Needed: 120,000 a year of the shaft that joins a drive wheel of a mopping robot to its last gear.

Distances run from the shaft's wheel end.

- It turns in two sintered bushes of 6 mm bore, at 9.5 to 15.5 mm and 17.1 to 23.1 mm.
- The wheel's ABS hub fills the space before the bushes, and its middle plane is at 9 mm. Its bore is blind, 4.96 mm wide and 9.3 mm deep. The plastic gear lies beyond them, from 23.3 to 33.9 mm. Both are bored to suit the shaft and must never slip or come off.
- Hub and gear also limit the end play, which should stay below 0.5 mm.
- Worst load: 40 N across the shaft at the wheel's middle, with 19 N sideways at the tread, 35 mm from the axis, and a torque of 1 N m when the motor stalls.
- Floors are wet, and detergent reaches the hub.

Wet floors call for stainless steel, and 120,000 a year for a header rather than a lathe. The blank is 6 mm wire, cut 30.9 mm long; one end is extruded down to 5 mm, which brings the whole to 33.9 mm. The journals are then ground to run in the bushes.

The 5 mm end is 9.3 mm long. The wheel's hub is pressed on until the floor of its bore meets the shaft's end, which leaves it 0.2 mm short of the first bush. The step is no stop: it is a cone 1 mm long, which would spread the hub. With the gear 0.2 mm off the second, end play is 0.4 mm.

Both seats are knurled, so the torque passes by shape as well as by grip. At 1 N m the hub's seat sees 400 N over 146 mm² of surface, or 2.7 MPa, which plastic can bear. The 5 mm section twists at 41 MPa.

The press fit decides the hub's material. A bore of 4.96 mm on the 5 mm end stays stretched by 0.8%, and by more at the knurl's ridges. Detergent can crack ABS that is held so, and the wheel would then slip or come off. So the hub's designer is asked to replace ABS with acetal copolymer, which floor detergent doesn't crack, and to keep the bore 4.96 mm wide and 9.3 mm deep. Acetal shrinks by about 2% in the mould and ABS by about 0.5%, so the hub's mould has to be cut for acetal.

The 40 N bends it little, because the wheel's middle is only 3.5 mm from the first bush's centre: 140 N mm on a 6 mm shaft makes 7 MPa. The sideways push does more: 19 N x 35 mm / 12.3 mm³ = 54 MPa in the 5 mm end, which the steel still bears easily. Chamfers of 0.3 mm lead both ends into their bores.

CAD program (build123d, mm):

```python
"""Axle. Its wheel end is at z = -21.5, and z rises toward the gear.
Both ends are knurled, where the gear and the wheel are pressed on; the knurls aren't drawn.
The wheel's hub is to be acetal: detergent can crack ABS that this end keeps stretched."""

from build123d import *

AXLE_D, AXLE_END_D, AXLE_Z = 6, 5, (-21.5, -12.2, 12.4)


def outline(points, r=0):
    with BuildSketch() as sketch:
        Polygon(*points, align=None)
        if r:
            fillet(sketch.vertices(), r)
    return sketch.face()


def turned(*points):
    """A profile of (radius, z) revolved about z."""
    return Solid.revolve(Plane.XZ * outline(points), 360, Axis.Z)


def axle_profile():
    (end, step, top), r, small = AXLE_Z, AXLE_D / 2, AXLE_END_D / 2
    return [(0, end), (small - 0.3, end), (small, end + 0.3), (small, step), (r, step + 1), (r, top - 0.3), (r - 0.3, top), (0, top)]


with BuildPart() as axle:
    add(turned(*axle_profile()))

result = axle.part
```
